- Short feeler beside the jaws of a toy tarantula. It points forward, stays still and never touches the floor.
- 100,000 a year, for dry indoor play.
- Datum: axis of its seats at the origin; X forward, Y left, floor at z 0, mm.
- Seats: blind round holes, 3.3 diameter at the mouth with 1 degree of draft, from z 11.5 down to 9.1 and from z 15.5 upward. The body closes on them from above.
- Way out: a slot heading 48 degrees left of forward, between z 11.5 and 15.5. It is 4.6 wide at its floor, and 3 degrees of draft on each side open it to 5.0 at the top.
- The jaws fill the space to x 16, y -1 and z 26.
- A mirrored feeler works beyond the plane y -11.3; the tips should nearly meet.
- The first leg swings beside the feeler's root, and at its foremost stop comes within half a millimetre of it.
- Pulled by a child with up to 70 N; knocked against furniture at every run.

The feeler leads every head-on collision, so it has to give and spring back. I mould it in thermoplastic rubber of about Shore D 45 and coat it matt brown.

It must not swing or droop. The tongue is 4.4 mm wide in a slot that measures 4.6 mm at its floor, which keys its heading, and the 3.2 mm peg is a close fit in the tapering seats. At 70 N the tongue carries 70 / (4.4 x 3.8) = 4.2 MPa, and the two peg sections about 4.4 MPa.

From the slot the limb rises outside the jaws to a bend that tops out near z 32, then comes down and inward to a level tip. Its toe ends 45.5 mm ahead, with about 3 mm left to the mirror plane. The underside of the tip is about 1.4 mm off the floor. The channel below is narrow, about 2.4 mm at half height, which leaves thick flanks: stiffness matters more here than weight, as the whole limb hangs from its root.

The part in build123d (millimetres):

```python
"""Left palp."""

import math
from bisect import bisect
from functools import cache
from itertools import accumulate
from build123d import *

PLAY = 0.1
TONGUE_Z = 13.8
TONGUE_W = 3.6
TONGUE_LOW = 11.5
TONGUE_TOP = 15.3
TONGUE_FLARE = 0.9
PEG_D = 3
PEG_LOW = 9.3
PEG_TOP = 19
FOOT_Z, LEG_W, LEG_H, LEG_WALL, KNUCKLE, ROOT_END, ROOT_ROUND = 4, 8.6, 8, 1.4, 0.7, 4.8, 3.6
SECTION_STEP = 2.1
PALP_PATH = ((5.6, 6.2, TONGUE_Z, 0), (19.5, 8.8, 32.5, 6), (37.5, -1.3, FOOT_Z + 0.6, 9), (45.5, -7.3, FOOT_Z + 0.6, 0))
PALP_KNUCKLES = (27,)
PALP_TONGUE_W, PALP_PEG_D, PALP_WALL = 4.4, 3.2, 3.1  # a palp is stouter than a leg, and its snug peg holds its tip off the floor
CUT = Mode.SUBTRACT


def tan(degrees):
    return math.tan(math.radians(degrees))


def polar(r, degrees):
    return r * math.cos(math.radians(degrees)), r * math.sin(math.radians(degrees))


def outline(points, grow=0.0):
    """A closed wire through (x, y, corner radius), grown outward."""
    spots = [Vector(*p[:2]) for p in points]
    sense = math.copysign(1, sum(a.cross(b).Z for a, b in zip(spots, spots[1:] + spots[:1])))
    corners = []
    for k, point in enumerate(points):
        u, v = (spots[k] - spots[k - 1]).normalized(), (spots[(k + 1) % len(spots)] - spots[k]).normalized()
        turn = math.atan2(u.cross(v).Z, u.dot(v))
        at = spots[k] + (u + v).normalized().cross(Vector(0, 0, sense)) * (grow / math.cos(turn / 2))
        r = point[2] + grow * math.copysign(1, turn * sense) if len(point) > 2 and point[2] else 0
        run = r * abs(math.tan(turn / 2))
        corners.append((at - u * run, at + (v - u).normalized() * (r / math.cos(turn / 2) - r), at + v * run) if r else (at, None, at))
    edges = []
    for (start, middle, end), following in zip(corners, corners[1:] + corners[:1]):
        if middle is not None:
            edges.append(Edge.make_three_point_arc(start, middle, end))
        edges.append(Edge.make_line(end, following[0]))
    return Wire(edges)


def prism(points, z0, z1, draft=0.0, on=Plane.XY):
    """The outline at z1, growing toward z0 by the draft."""
    if not draft:
        return Solid.extrude(Face(on.offset(z0) * outline(points)), on.z_dir * (z1 - z0))
    return Solid.make_loft([on.offset(z0) * outline(points, tan(draft) * abs(z1 - z0)), on.offset(z1) * outline(points)], ruled=True)


def turned(profile):
    """A body of revolution about Z, from (radius, z, corner radius)."""
    return Solid.revolve(Face(Plane.XZ * outline(profile)), 360, Axis.Z)


def peg(x, y, root, tip, d, lead=0.3, on=Plane.XY):
    """A straight pin with a lead-in at its tip."""
    way = math.copysign(lead, tip - root)
    return on.location * Pos(x, y) * turned(((0, root), (d / 2, root), (d / 2, tip - way), (d / 2 - lead, tip), (0, tip)))


def spaced(rows, count):
    """Rows at even steps, on curves that pass through the given ones and never overshoot them."""
    steps = [math.dist(a[:3], b[:3]) for a, b in zip(rows, rows[1:])]
    rates = [[(v - u) / h for u, v in zip(a, b)] for a, b, h in zip(rows, rows[1:], steps)]
    slopes = [rates[0], *([2 * p * q / (p + q) if p * q > 0 else 0 for p, q in zip(a, b)] for a, b in zip(rates, rates[1:])), rates[-1]]
    run, out = [0, *accumulate(steps)], []
    for i in range(count):
        s = i * run[-1] / (count - 1)
        k = min(bisect(run, s) - 1, len(steps) - 1)
        t, h = (s - run[k]) / steps[k], steps[k]
        out.append(tuple((1 + 2 * t) * (1 - t) ** 2 * a + t * (1 - t) ** 2 * h * p + t * t * (3 - 2 * t) * b + t * t * (t - 1) * h * q
                         for a, b, p, q in zip(rows[k], rows[k + 1], slopes[k], slopes[k + 1])))
    return out


def oval(degrees, n):
    """A point on the unit oval of fullness n: 2 is a circle, 6 nearly a square."""
    c, s = polar(1, degrees)
    r = (abs(c) ** n + abs(s) ** n) ** (-1 / n)
    return r * c, r * s


@cache
def spine(path):
    """A limb's centre line, from just under its root to the toe."""
    spots = [Vector(*p[:3]) for p in path]
    here, edges = spots[0] - (spots[1] - spots[0]).normalized() * ROOT_END, []
    for before, at, after, (*_, r) in zip(spots, spots[1:], spots[2:], path[1:]):
        u, v = (at - before).normalized(), (after - at).normalized()
        run = r * tan(u.get_angle(v) / 2)
        edges += [Edge.make_line(here, at - u * run), Edge.make_tangent_arc(at - u * run, u, at + v * run)]
        here = at + v * run
    return Wire([*edges, Edge.make_line(here, spots[-1])])


def across(line, s):
    """The plane square to a centre line at length s, its X level."""
    t = max(0, min(1, s / line.length))
    way = line % t
    return Plane(line @ t + way * (s - t * line.length), Vector(-way.Y, way.X, 0), way)


@cache
def limb_skin(path, knuckles):
    """Round on top, swollen at each knuckle, with a flat oval foot."""
    line = spine(path)
    toe, w, h = line.length, LEG_W, LEG_H
    foot = 10.2 if len(knuckles) > 1 else w + 0.2
    girth = [(0, 3, 2.8), (1.2, w - 2.2, h - 2.4), (ROOT_ROUND, w - 0.2, h - 0.8), (16, w + 0.2, h + 0.3)]
    for k in reversed(knuckles):
        girth += [(toe - k - 6, w, h), (toe - k, w + KNUCKLE, h + KNUCKLE), (toe - k + 5, w - 0.1, h - 0.2)]
    girth += [(toe - 17, w - 0.6, h - 1), (toe - 11, foot, 6.8), (toe - 6, foot - 0.4, 6.4), (toe - 2, foot - 3.2, 4.8), (toe, 1.8, 1.6)]
    ring = [oval(a, 2.1 if 0 <= a % 360 <= 180 else 3.2) for a in (270 + 22.5 * k for k in range(16))]
    return Solid.make_loft([Wire([Edge.make_spline([across(line, s).from_local_coords((u * wide / 2, v * high / 2)) for u, v in ring], periodic=True, parameters=list(range(17)))])
                            for s, wide, high in spaced(girth, round(toe / SECTION_STEP))])


@cache
def limb_channel(path, wall):
    """A channel cores the limb out from below; it is shallower over the tongue and toward the toe."""
    line = spine(path)
    toe, half, roof = line.length, LEG_W / 2 - wall, LEG_H / 2 - min(wall, 2.1)
    rows = [(-1.5, half - 0.1, 1.1), (18, half, roof), (toe - 30, half - 0.1, roof - 0.1), (toe - 17, half - 0.2, roof - 0.5), (toe - 9, half, roof - 0.8), (toe - 5, half - 0.5, 0.8), (toe - 3.5, 0.7, 0.4)]
    sections = []
    for s, c, top in spaced(rows, round(toe / SECTION_STEP)):
        on, low, flare = across(line, s), -LEG_H / 2 - 0.9, 0.8
        side = [(c + flare, low), (c + flare * 0.6, low * 0.6), (c + flare * 0.2, low * 0.2), (c * 0.93, top * 0.35), (c * 0.6, top * 0.82)]
        points = [on.from_local_coords(p) for p in (*side, (0, top), *((-u, v) for u, v in reversed(side)))]
        sections.append(Wire([Edge.make_spline(points, parameters=[0, 1.2, 2.4, 3.6, 4.6, 5.6, 6.6, 7.6, 8.8, 10, 11.2]), Edge.make_line(points[-1], points[0])]))
    return Solid.make_loft(sections)


def limb(path, knuckles, tongue=TONGUE_W, peg_d=PEG_D, wall=LEG_WALL):
    """A flared tongue with an upright peg holds the limb in the body's slot and seats."""
    reach, heading = math.hypot(*path[0][:2]), math.degrees(math.atan2(path[0][1], path[0][0]))
    r, half = peg_d / 2, tongue / 2
    side = [(-r - PLAY, half, r), (reach - 4.2, half, 2), (reach - 2.4, TONGUE_W / 2 + TONGUE_FLARE, 0), (reach, TONGUE_W / 2 + TONGUE_FLARE, 0)]
    with BuildPart() as piece:
        add(limb_skin(path, knuckles))
        add(Rot(Z=heading) * prism([*side, *((x, -y, corner) for x, y, corner in reversed(side))], TONGUE_LOW, TONGUE_TOP))
        add(limb_channel(path, wall), mode=CUT)
        add([peg(0, 0, TONGUE_Z, tip, peg_d) for tip in (PEG_LOW, PEG_TOP)])
    return piece.part


@cache
def make_left_palp():
    return limb(PALP_PATH, PALP_KNUCKLES, PALP_TONGUE_W, PALP_PEG_D, PALP_WALL)


result = make_left_palp()
```
